Design the front end of a servo motor, 6,000 a year, which bolts to the machine and carries the fixed shaft bearing with 408 N radially, 284 N towards the rear and 19.1 N m of reaction torque. With the mounting face as zero and the rear positive, the machine wants a 90 mm square flange, an 80 h7 pilot and four M6 holes on a 100 mm circle at 45°; the bearing (47 × 14 mm) starts at 0 with a 0.1 to 0.4 mm shim behind it and a 1.5 mm O-ring round its front edge, and a 65 mm cover in front of it is held by four M3 screws at 29.25 mm radius, at 45°. The housing begins at 9.5 mm with an 81 mm bore and M4 threads at 47.5 mm radius, 15° anticlockwise of the M6 holes as seen from the rear, and the winding starts at 16.5 mm; coolant must stay out.

At this volume a die casting in A380 pays. It gives the pockets and ribs for nothing, and only what mates is turned: mounting face, pilot, cover recess, bearing seat and rear joint.

The flange is 7.5 mm thick. The four M4 heads must not touch the machine, so they sit in notches 5.5 mm deep; washer and head take 5.2 mm. That leaves 4 mm of metal under them.

From behind, a ring of pockets between 27.5 and 38 mm radius leaves a 3.5 mm web behind the cover. Ribs 2.5 mm wide stiffen the bearing's hub, and four of 6.5 mm hold the M3 threads. The hub ends at 16 mm, just short of the winding.

The bearing seat runs to 14.2 mm and ends on a shoulder with a 40 mm opening, which backs only the outer ring. The spigot has an O-ring groove, and the pilot is undercut 0.2 mm at its root.

CAD program (CadQuery, mm):

```python
"""Front bracket."""

import math
import cadquery as cq

FRAME = 90
LAND = 27.5  # half the width of a flat side
RELIEF_R = 11  # corner relief that lets the mounting screws pass
EDGE_R = 1.5
STOCK = 0.5  # left on castings where they are machined
LEAD_IN = 0.5
PLAY = 0.04  # off the diameter of a spigot
HOUSING_AT = 9.5
TIE_R, FRONT_TIE_ANGLE = 47.5, 60  # M4 screws that tie the brackets to the housing
TIE_NOTCH = 9.6
TIE_CLEAR = 4.5
SPIGOT_L = 4.5
CORD_GROOVE_W = 2
CORD_GROOVE_DEPTH = 1.2
FLANGE_T, FLANGE_CORNER_D = 7.5, 118
MOUNT_PCD, MOUNT_D = 100, 6.6
PILOT_D, PILOT_H = 79.98, 5
PILOT_RELIEF_W, PILOT_RELIEF_DEPTH = 1.2, 0.2  # undercut at the pilot's root
FRONT_NOTCH_DEPTH = 5.5
FRONT_BEARING = (20, 47, 14)  # 6204
SHIM = (37, 46.9, 0.2)  # DIN 988, chosen from 0.1 to 0.4 so that the cover clamps the outer ring
FRONT_SEAT_END = FRONT_BEARING[2] + SHIM[2]
FRONT_SHOULDER_D, FRONT_HUB_END = 40, 16
FRONT_POCKET = (27.5, 38, 3.5)  # inner and outer radius, floor
FRONT_RIB, FRONT_SCREW_RIB, FRONT_RIBS_END = 2.5, 6.5, 12
FRONT_CORES = [[(43.8, 16, 2.8), (46, 29.5, 5.4)], [(44.2, 71, 3), (43.8, 74, 2.8)]]  # radius, angle, diameter at their ends
FRONT_CORE_DEPTH = 4.5
COVER_D = 65
COVER_SCREW_R = 29.25
COVER_THREAD = 7.4
FRONT_BORE_D = 81


def tan(degrees):
    return math.tan(math.radians(degrees))


def polar(r, degrees):
    return r * math.cos(math.radians(degrees)), r * math.sin(math.radians(degrees))


def revolved(*points):
    """An outline of (radius, z) points, revolved about Z."""
    return cq.Workplane("XZ").polyline(points).close().revolve(360, (0, 0, 0), (0, 1, 0))


def drafted(outlines, z0, z1, angle):
    """The outlines, at z0, drawn out to z1 and narrowing on their way."""
    inset = abs(z1 - z0) * tan(angle)
    solids = []
    for outline in outlines:
        end = outline.offset2D(-inset, "intersection")[0]
        solids.append(cq.Solid.makeLoft(
            [outline.moved(cq.Location((0, 0, z0))), end.moved(cq.Location((0, 0, z1)))], True))
    return cq.Workplane(obj=cq.Compound.makeCompound(solids))


def cored(r, mouth, floor):
    """The wall of a cast bore from its mouth, where its radius is r, to its floor, with the draft that a core needs."""
    return [(r, mouth), (r - round(math.sqrt(abs(floor - mouth)) / 6, 2), floor)]


def tie_notches():
    """Round-ended slots from the four tie screws to the nearest flat side."""
    x, y = polar(TIE_R, FRONT_TIE_ANGLE)
    y += 4
    upright = cq.Workplane("XY").pushPoints([(x, y), (-x, -y)]).slot2D(TIE_NOTCH + 8, TIE_NOTCH, 90)
    level = cq.Workplane("XY").pushPoints([(-y, x), (y, -x)]).slot2D(TIE_NOTCH + 8, TIE_NOTCH)
    return upright.vals() + level.vals()


def tapped(d, depth):
    """A blind tapped hole up from z = 0, with the tap drill's run-on and point."""
    pitch, drill = TAPS[d]
    floor = round(depth + 1.6 * pitch, 1)
    return revolved(
        (0, 0), (d / 2, 0), (d / 2, depth), (drill / 2, depth), (drill / 2, floor), (0, floor + drill / 2 * tan(20)))


TAPS = {2.5: (0.45, 2.05), 3: (0.5, 2.5), 4: (0.7, 3.3)}  # pitch, tap drill

FRONT_SEAT_R = FRONT_BEARING[1] / 2
FRONT_PILOT = [
    (PILOT_D / 2 - 0.3, -PILOT_H), (PILOT_D / 2, 0.3 - PILOT_H), (PILOT_D / 2, -PILOT_RELIEF_W),
    (PILOT_D / 2 - PILOT_RELIEF_DEPTH, -PILOT_RELIEF_W / 2), (PILOT_D / 2 - PILOT_RELIEF_DEPTH, 0),
]
FRONT_BORE_CUT = [
    (COVER_D / 2 + 0.3, -PILOT_H), (COVER_D / 2, 0.3 - PILOT_H), (COVER_D / 2, 0),  # recess for the cover
    (FRONT_SEAT_R + CORD_GROOVE_W, 0), (FRONT_SEAT_R + CORD_GROOVE_W, CORD_GROOVE_DEPTH),  # O-ring round the bearing
    (FRONT_SEAT_R + 0.3, CORD_GROOVE_DEPTH), (FRONT_SEAT_R, CORD_GROOVE_DEPTH + 0.3), (FRONT_SEAT_R, FRONT_SEAT_END),  # seat, H7
    (FRONT_SHOULDER_D / 2, FRONT_SEAT_END), (FRONT_SHOULDER_D / 2, FRONT_HUB_END + 0.5),
]
SPIGOT_R, SPIGOT_TIP = (FRONT_BORE_D - PLAY) / 2, HOUSING_AT + SPIGOT_L
GROOVE_R, GROOVE_AT = FRONT_BORE_D / 2 - CORD_GROOVE_DEPTH, HOUSING_AT + 2
FRONT_SPIGOT = [
    (SPIGOT_R, HOUSING_AT),
    (SPIGOT_R, GROOVE_AT - CORD_GROOVE_W / 2), (GROOVE_R, GROOVE_AT - CORD_GROOVE_W / 2),  # O-ring groove
    (GROOVE_R, GROOVE_AT + CORD_GROOVE_W / 2), (SPIGOT_R, GROOVE_AT + CORD_GROOVE_W / 2),
    (SPIGOT_R, SPIGOT_TIP - LEAD_IN), (SPIGOT_R - LEAD_IN, SPIGOT_TIP),
]


def front_cores():
    """Drop-shaped pockets that thin the flange where the housing's lands bear on it."""
    drops = []
    for (r0, a0, d0), (r1, a1, d1) in FRONT_CORES:
        for turn in (0, 90, 180, 270):
            p, q = cq.Vector(*polar(r0, a0 + turn)), cq.Vector(*polar(r1, a1 + turn))
            length = (q - p).Length
            slope = math.degrees(math.acos((d0 - d1) / 2 / length))
            x0, y0 = polar(d0 / 2, slope)
            x1, y1 = polar(d1 / 2, slope)
            drop = (
                cq.Workplane(cq.Plane(p, q - p, (0, 0, 1)))
                .moveTo(x0, y0)
                .threePointArc((-d0 / 2, 0), (x0, -y0))
                .lineTo(length + x1, -y1)
                .threePointArc((length + d1 / 2, 0), (length + x1, y1))
                .close()
            )
            drops.append(drop.val())
    return drafted(drops, HOUSING_AT + STOCK, HOUSING_AT + STOCK - FRONT_CORE_DEPTH, 5)


inner, outer, floor = FRONT_POCKET

flange = cq.Sketch().rect(FRAME, FRAME).circle(FLANGE_CORNER_D / 2, mode="i").vertices().fillet(2)

corners = cq.Sketch().rect(FRAME, FRAME).rarray(2 * LAND + 40, 2 * LAND + 40, 2, 2).rect(40, 40, mode="s").reset()
frame = (
    cq.Workplane("XY", origin=(0, 0, FLANGE_T))
    .placeSketch(corners)
    .extrude(HOUSING_AT - FLANGE_T)
    .edges("|Z")
    .filter(lambda e: max(abs(e.Center().x), abs(e.Center().y)) < LAND + 0.01)
    .fillet(RELIEF_R)
    .edges("|Z")
    .filter(lambda e: max(abs(e.Center().x), abs(e.Center().y)) > FRAME / 2 - 0.01)
    .fillet(EDGE_R)
)

# pilot, spigot and bearing hub
hub = revolved(
    (0, -PILOT_H), *FRONT_PILOT, *FRONT_SPIGOT,
    *cored(outer + 0.4, SPIGOT_TIP, FRONT_RIBS_END), (inner - 0.3, FRONT_RIBS_END),
    (FRONT_SEAT_R + FRONT_RIB, FRONT_HUB_END), (0, FRONT_HUB_END))

pockets = cq.Sketch().circle(outer).circle(inner, mode="s")
for angle, width in ((0, FRONT_RIB), (90, FRONT_RIB), (45, FRONT_SCREW_RIB), (135, FRONT_SCREW_RIB)):
    pockets = pockets.rect(FRAME, width, angle, mode="s")
pockets = pockets.vertices().fillet(2)

part = (
    drafted(flange.reset().wires().vals(), FLANGE_T, 0, 1.5)
    .union(frame)
    .union(hub)
    .cut(revolved(*FRONT_BORE_CUT, (0, FRONT_BORE_CUT[-1][1]), (0, -PILOT_H)))
    .cut(drafted(pockets.reset().wires().vals(), FRONT_RIBS_END, floor, 3.3).faces("<Z").edges().fillet(1))
    .cut(drafted(tie_notches(), -STOCK, FRONT_NOTCH_DEPTH, 3))
    .cut(front_cores())
)

# mounting holes, chamfered at the flange's face
part = (
    part.copyWorkplane(cq.Workplane("YX"))
    .polarArray(MOUNT_PCD / 2, 45, 360, 4)
    .cskHole(MOUNT_D, MOUNT_D + 0.6, 90)
)
part = (
    part.copyWorkplane(cq.Workplane("XY", origin=(0, 0, FRONT_HUB_END)))
    .polarArray(TIE_R, FRONT_TIE_ANGLE, 360, 4)
    .hole(TIE_CLEAR)
)
cover_thread = tapped(3, COVER_THREAD).val()
part = part.cut(
    cq.Workplane("XY").polarArray(COVER_SCREW_R, 45, 360, 4).eachpoint(lambda loc: cover_thread.moved(loc))
)

result = part
```
